- Insulates the windings of a small motor from one slot of the stator iron, and must let their heat through.
- Slot, measured from the motor axis: between two poles 6.5 mm wide and 45° apart; floor at 24.3 mm and pole-shoe root at 19.4 mm, both along the pole; mouth 2 mm wide at 19.3 mm; corners R0.5.
- Stack 43.5 mm long. An end frame covers each end and leaves 0.7 mm of height above the iron.
- The coil takes 4.36 mm of the slot's depth along the pole. A 1.6 mm winding needle works through the mouth.
- 48 V supply, 17.2 W of copper heat in eight coils, up to 120 °C.
- 160,000 a year.

The slot offers 4.9 mm along the pole and the coil needs 4.36, so two thicknesses of insulation have 0.54 mm to share. Polyester film of 0.25 mm fits that, stands the temperature and is thin enough to pass the heat. A moulded liner of 0.8 mm would not leave room for the winding.

The liner is a strip cut on a steel-rule die and creased hot to the slot's shape, with R0.5 corners that lie in those of the iron. It covers both pole sides, the floor and the undersides of the shoes. Its two edges stop 0.2 mm short of the mouth, where the needle passes.

It is 44.6 mm long, so a 0.55 mm cuff stands out of each end of the stack. The cuff keeps wire off the iron's sharp edge and fits under the end frame.

The model, in FreeCAD:

```python
"""Slot liner. For the slot along +X; z = 0 is the stack's front face."""

import FreeCAD as App
import Part
from FreeCAD import Vector
from math import cos, radians, sin

STACK = 43.5
POLES = 8
POLE_ANGLE = 360 / POLES
POLE_WIDTH = 6.5
SHOE_ROOT = 19.4  # from the axis, along the pole
SHOE_TIP = 19.3  # from the axis, along the slot
SLOT_FLOOR = 24.3  # from the axis, along the pole
SLOT_MOUTH = 2  # bare iron, for a winding needle of 1.6
SLOT_R = 0.5
LINER = 0.25
LINER_CUFF = 0.55  # beyond each end of the stack
LINER_SHORT = 0.2  # of the slot's mouth, out of the needle's way


def turned(point, degrees):
    """The point turned about the axis."""
    return App.Rotation(Vector(0, 0, 1), degrees).multVec(point)


def slot_side():
    """One side of a winding slot that lies along +X: shoe tip, shoe root, floor and corner."""
    half = POLE_ANGLE / 2
    return [
        Vector(SHOE_TIP, -SLOT_MOUTH / 2, 0),
        turned(Vector(SHOE_ROOT, POLE_WIDTH / 2, 0), -half),
        turned(Vector(SLOT_FLOOR, POLE_WIDTH / 2, 0), -half),
        Vector(SLOT_FLOOR / cos(radians(half)), 0, 0),
    ]


def slot_corners():
    side = slot_side()
    return side + [Vector(p.x, -p.y, 0) for p in side[-2::-1]]


def liner_corners():
    """The slot's corners, with the two ends drawn back from its mouth."""
    tip, root, *rest = slot_corners()
    end = tip + (root - tip).normalize() * LINER_SHORT
    return [end, root, *rest[:-1], Vector(end.x, -end.y, 0)]


def inward(a, b):
    """The unit normal of the line from a to b, into the slot."""
    return Vector(a.y - b.y, b.x - a.x, 0).normalize()


def liner_edges(inset):
    """The line through the rounded corners, set into the slot by inset."""
    corners = liner_corners()
    radius = SLOT_R - inset
    edges = []
    start = corners[0] + inward(corners[0], corners[1]) * inset
    for a, b, c in zip(corners, corners[1:], corners[2:]):
        to_a = (a - b).normalize()
        to_c = (c - b).normalize()
        middle = (to_a + to_c).normalize()
        centre = b + middle * (SLOT_R / sin(to_a.getAngle(to_c) / 2))
        arc_start = centre - inward(a, b) * radius
        arc_end = centre - inward(b, c) * radius
        edges.append(Part.LineSegment(start, arc_start).toShape())
        edges.append(Part.Arc(arc_start, centre - middle * radius, arc_end).toShape())
        start = arc_end
    end = corners[-1] + inward(corners[-2], corners[-1]) * inset
    edges.append(Part.LineSegment(start, end).toShape())
    return edges


# A moulded liner is 0.8 thick at least and holds the heat in, so the liners are of film
outer = liner_edges(0)
inner = liner_edges(LINER)
first_end = Part.makeLine(inner[0].Vertexes[0].Point, outer[0].Vertexes[0].Point)
last_end = Part.makeLine(outer[-1].Vertexes[-1].Point, inner[-1].Vertexes[-1].Point)
profile = Part.Face(Part.Wire(outer + [last_end] + inner[::-1] + [first_end]))
profile.translate(Vector(0, 0, -LINER_CUFF))
liner = profile.extrude(Vector(0, 0, STACK + 2 * LINER_CUFF))

result = liner
Part.show(result)
```
